Each side of a robot's shoulder carries a motor that needs a removable cover, 600 a year in all. From the cover's open rim inward, it fits over a round flange of 89.6 mm that reaches 14.5 mm deep and has three M3 threads, 120° apart, 5 mm from the rim; then come a 63 mm motor to 96.5 mm, a 54 mm brake to 120.5 mm and a 42 mm encoder to 137.5 mm. The motor's lead outlet reaches 37.5 mm from the axis between 42 and 53 mm, and leads run back along the motor. The cover must pass through a round opening of 93.2 mm in the shoulder's shell, is in plain view, and only has to stand knocks and handling indoors.

The contents are round and get thinner toward the end, which suits a spun shell. A mandrel costs far less than deep-drawing tools at 600 a year. 5052-H32 sheet, 1.21 mm thick, spins well once annealed and takes powder coating.

The first 17 mm are cylindrical with a 90 mm bore. That band sits on the 89.6 mm flange with 0.2 mm all round and covers its full 14.5 mm. Outside it measures 92.4 mm, so it slips through the 93.2 mm opening.

From there the wall tapers by 3.5° to a 77 mm end, which lets the shell leave the mandrel and still clears the lead outlet. The can is 144 mm long and leaves 5 mm behind the encoder. A 10 mm radius rounds the end. Three 3.4 mm holes take the screws.

CAD program (CadQuery, mm):

```python
"""Motor can."""

import cadquery as cq

CLEAR = {2.5: 2.9, 3: 3.4, 4: 4.5, 5: 5.5, 6: 6.6, 8: 9, 10: 11}
CAN_T, CAN_IN, CAN_ROOT, CAN_BAND, CAN_END, CAN_END_R, CAN_EDGE, CAN_SCREW = 1.21, 90, 95, 17, 239, 38.4, 10, 100
CAN_ANGLES = (90, 210, 330)


def can_body(wall):
    r, end = CAN_IN / 2 + CAN_T - wall, CAN_END - CAN_ROOT - wall
    return (
        cq.Workplane("XZ")
        .polyline([(0, 0), (r, 0), (r, CAN_BAND), (CAN_END_R - wall, end), (0, end)])
        .close()
        .revolve(360, (0, 0, 0), (0, 1, 0))
        .faces(">Z")
        .edges("%CIRCLE")
        .fillet(CAN_EDGE - wall)
    )


screw_hole = (
    cq.Workplane("YZ", origin=(CAN_IN / 2 + CAN_T, 0, CAN_SCREW - CAN_ROOT))
    .circle(CLEAR[3] / 2)
    .extrude(-(CAN_T + 1))
)

part = can_body(0).cut(can_body(CAN_T))
for angle in CAN_ANGLES:
    part = part.cut(screw_hole.rotate((0, 0, 0), (0, 0, 1), angle))

result = part
```
